Please draw the propeller shroud for the two upward-leaning thrusters of an underwater vehicle.

Datum is the thruster's rear flange face, 42 mm across, with distances running toward the propeller. A boss 28 mm across stands 30 mm out of it. Three M3 threads lie on a 35 mm circle. Halfway between them, on the same circle, sit three M3 cap heads, 5.5 mm across and 3 high, which must stay tight when the shroud comes off. The propeller is 106 mm across, gives 45 N, and its blades sweep from 40 to 52 mm.

A well in the foam leaves 62 mm of radius round the axis. Ropes and stones will hit the shroud, and it lies in the sun between dives. We need 60 a year and won't buy a mould.

Without a mould, 60 a year are printed. ASA stands sun and sea water. The duct prints standing on its trailing edge.

The ring's bore is 109 mm, which leaves 1.5 mm at the blade tips. Its outside is 122 mm, just inside the well. It runs from 33 to 82 mm and thins from its thick lip to 2.5 mm at the far end.

Three struts carry it, ending at 37 mm, short of the blades. They are 4 mm thick and flare to about 10 where they enter the ring, since a knock on the ring bends them there.

The hub slips over the boss with a 28.4 mm bore. Plastic creeps under a screw head, so the three holes are 4.7 mm and take steel sleeves through the 5 mm foot. Pockets 3.5 mm deep clear the other three heads, which stay tight when the duct comes off.

The part in CadQuery (millimetres):

```python
"""Inclined duct. z runs toward the propeller, and the thruster's rear flange face lies at z = 74."""

import cadquery as cq

SLIP = 0.1

THRUSTER_D = 42
THRUSTER_R = THRUSTER_D / 2
TAIL_CIRCLE = 17.5
TAIL_FLANGE = 74
TAIL_END = 104
DUCT_R = 61
DUCT_BORE_R = 54.5
DUCT_LIP = 107
INCLINED_DUCT_END = 156
DUCT_FOOT, DUCT_SLEEVE_D, HEAD_ROOM = 5, 4.5, (6.6, 3.5)  # the duct's screws are drawn up on steel sleeves
DUCT_HUB = [(14.2, TAIL_FLANGE), (THRUSTER_R, TAIL_FLANGE), (THRUSTER_R, TAIL_FLANGE + DUCT_FOOT), (16, TAIL_END), (14.2, TAIL_END)]
STRUT = [(15, 79), (20, 79), (27, 92), (58, 102), (58.5, 111), (56, 111), (15, 102)]
STRUT_PLAN = [(14, -2), (51, -2, 12), (61, -7), (61, 7), (51, 2, 12), (14, 2)]  # each strut flares into the ring


def outline(corners):
    """The face inside the corners, rounded as they say."""
    points = [corner[:2] for corner in corners]
    sketch = cq.Sketch().polygon(points + points[:1])
    for u, v, size in (corner for corner in corners if len(corner) == 3):
        sketch = sketch.vertices(cq.selectors.NearestToPointSelector((u, v, 0))).fillet(size).reset()
    return sketch


strut = (
    cq.Workplane("XZ")
    .polyline(STRUT)
    .close()
    .extrude(DUCT_R, both=True)
    .intersect(cq.Workplane("XY").placeSketch(outline(STRUT_PLAN)).extrude(INCLINED_DUCT_END))
)

ring = outline([(57, DUCT_LIP, 1), (DUCT_R, DUCT_LIP, 1.5), (DUCT_R, DUCT_LIP + 6, 20), (DUCT_BORE_R + 2.5, INCLINED_DUCT_END), (DUCT_BORE_R, INCLINED_DUCT_END), (DUCT_BORE_R, DUCT_LIP + 5, 8)])
duct = cq.Workplane("XZ").placeSketch(ring).revolve(360, (0, 0, 0), (0, 1, 0))
for angle in (60, 180, 300):
    duct = duct.union(strut.rotate((0, 0, 0), (0, 0, 1), angle))
duct = duct.union(cq.Workplane("XZ").polyline(DUCT_HUB).close().revolve(360, (0, 0, 0), (0, 1, 0)))

flange = cq.Workplane("XY", origin=(0, 0, TAIL_FLANGE))
duct = duct.cut(
    flange.polarArray(TAIL_CIRCLE, 0, 360, 3)
    .circle(DUCT_SLEEVE_D / 2 + SLIP)
    .extrude(DUCT_FOOT)
)
duct = duct.cut(
    flange.workplane(offset=DUCT_FOOT)
    .polarArray(19.5, 0, 360, 3)
    .slot2D(8 + HEAD_ROOM[0], HEAD_ROOM[0])  # room for its screws' heads
    .extrude(TAIL_END - TAIL_FLANGE)
)
duct = duct.cut(
    flange.polarArray(TAIL_CIRCLE, 60, 360, 3)
    .rect(10, HEAD_ROOM[0])  # and for those of the tail's own screws
    .extrude(HEAD_ROOM[1])
)

result = duct
```
